A weatherproof camera pod has a removable shell at each end. This seal closes the seam between a shell and the pod's middle. Datum: the ledge in the pod's mouth on which it lies.

- Ledge: an oval track, 422 x 391 mm along its outer wall and 404 x 373 mm along its inner edge.
- Shell: a formed plastic edge, 3 mm thick and 420 x 389 mm outside. When latched it stands 4 mm above the ledge.
- Four hand latches close each seam, so the seal must be soft.
- The edge isn't perfectly flat, and may sit about 1 mm off centre.
- Rain at flying speed, sun, -20 to 50 °C; the shell comes off several times a day, and the seal must stay in place.
- Two per pod, 60 a year.

Four latches can't press a hard seal evenly round 1.3 m of seam, so it is foam. This must be soft closed-cell EPDM: open-cell foam, squeezed by only a third, would soak up rain and let it into the pod, and EPDM bears the sun and -20 °C. It is cut 6 mm thick and squeezed to 4. That third of its height takes up waves in the shell's edge.

It fills the ledge: 421.4 x 390.4 mm outside, which leaves 0.3 mm to the wall, and 404 x 373 inside. The shell's 3 mm edge thus lands on a track nearly 9 mm wide, and still does so when it sits 1 mm off centre.

The oval is laser-cut from sheet in one piece, which leaves no butt joint to leak and needs no die for 60 a year. It is glued to the ledge, so it stays with the pod when the shell comes off.

CAD program (CadQuery, mm):

```python
"""Seam gasket."""

import cadquery as cq

BAND_ROWS = [(-134, 214, 198.5), (-8, 215.5, 200), (118, 214, 198.5)]  # x, half width, half height
MOUTH_WALL = 3
RIB_HEIGHT = 12
SEAM_GASKET = 4
FOAM_FREE = 1.5

_, half_width, half_height = BAND_ROWS[0]
gasket = (
    cq.Workplane("XY")
    .ellipse(half_width - MOUTH_WALL - 0.3, half_height - MOUTH_WALL - 0.3)
    .ellipse(half_width - RIB_HEIGHT, half_height - RIB_HEIGHT)
    .extrude(FOAM_FREE * SEAM_GASKET)
)

result = gasket
```
